When a robot's camera looks up, its chin lifts and a gap opens below it, through which one would see wires and dust would enter. Close that gap at every angle. Datum: the head's centre, front toward −y, z up, in mm.

- Fixed floor: z −15.6.
- Moving chin: a flat underside at about z −9.1 when level, reaching back to y −24.5. It turns about the x axis from 5 degrees down to 70 up.
- The gap shrinks to about 3.7 with the camera down, and stretches to 52 with it fully up.
- Room on the floor: between a rib at y −37.0 and a tray at y −25.6, between cheeks at x ±19.4, and inside a round wall of radius 40.
- The tilt motor has only 0.02 N m, so resistance must be slight.
- It should look black and plain.
- Quantity: 50,000 a year.

The part must grow from 3.7 to 52 mm with almost no force. Moulded rubber would push back, so I use thin pleated cloth: coated black polyester, 0.2 mm thick, die-cut as a strip and pleated hot.

Eight layers, each 7.5 mm deep, lie between floor and chin. The first and last are glued down. The six free layers and the seven folds open to about 55 mm (6 × 7.5 + 7 × 1.4), so the cloth is never pulled tight at 52. Pressed together, eight layers measure 1.6 mm and fit easily into 3.7 mm.

The strip is 37.6 mm wide, which leaves 0.6 mm to each cheek. Its folds stay between the rib in front and the tray behind. The layers' front edge lies at y −34.3, where the folds' square corners clear the round wall by 0.4 mm. Layers 9.4 mm deep would open further, to about 66 mm, but their front corners would have to be cut off at 45 degrees by 3.3 mm to clear that wall. The cut would run through all four front folds, so each would open into a notch at both edges, 3.3 mm deep and about 8 mm high, which lets dust in.

The part in CadQuery (millimetres):

```python
"""Bellows. Its first layer, at z = 0, is glued to the fixed floor, 15.6 below the head's centre; its last is glued under the moving chin, called the jaw below."""

import math
import cadquery as cq

FINE_DRAFT = 0.6
FLOOR_Z = -15.6  # the fixed floor, from the head's centre
JAW_Y = -24.5
JAW_Z = -9.2
BELLOWS_Y, BELLOWS_HALF, CLOTH, LAYERS = (-34.3, -26.8), 18.8, 0.2, 8  # its square corners clear the round wall; opens to 55; the slot needs 52


def slope(degrees):
    return math.tan(math.radians(degrees))


def pleat():
    """From one layer of the folded cloth to the next."""
    jaw = JAW_Z + (JAW_Y - sum(BELLOWS_Y) / 2) * slope(FINE_DRAFT)
    return (jaw - FLOOR_Z - CLOTH) / (LAYERS - 1)


(front, back), pitch = BELLOWS_Y, pleat()
top = (LAYERS - 1) * pitch

# up one side of the cloth, then down the other
bellows = cq.Workplane("YZ").workplane(offset=-BELLOWS_HALF).moveTo(back, 0)
for k in range(LAYERS - 1):
    z = (k + 0.5) * pitch + CLOTH / 2
    if k % 2:
        y, r = back, (pitch - CLOTH) / 2
        tip = y + r
    else:
        y, r = front, (pitch + CLOTH) / 2
        tip = y - r
    bellows = bellows.lineTo(y, z - r).threePointArc((tip, z), (y, z + r))
bellows = bellows.lineTo(back, top + CLOTH).lineTo(back, top)
for k in reversed(range(LAYERS - 1)):
    z = (k + 0.5) * pitch + CLOTH / 2
    if k % 2:
        y, r = back, (pitch + CLOTH) / 2
        tip = y + r
    else:
        y, r = front, (pitch - CLOTH) / 2
        tip = y - r
    bellows = bellows.lineTo(y, z + r).threePointArc((tip, z), (y, z - r))
bellows = bellows.lineTo(back, CLOTH).close().extrude(2 * BELLOWS_HALF)

result = bellows
```
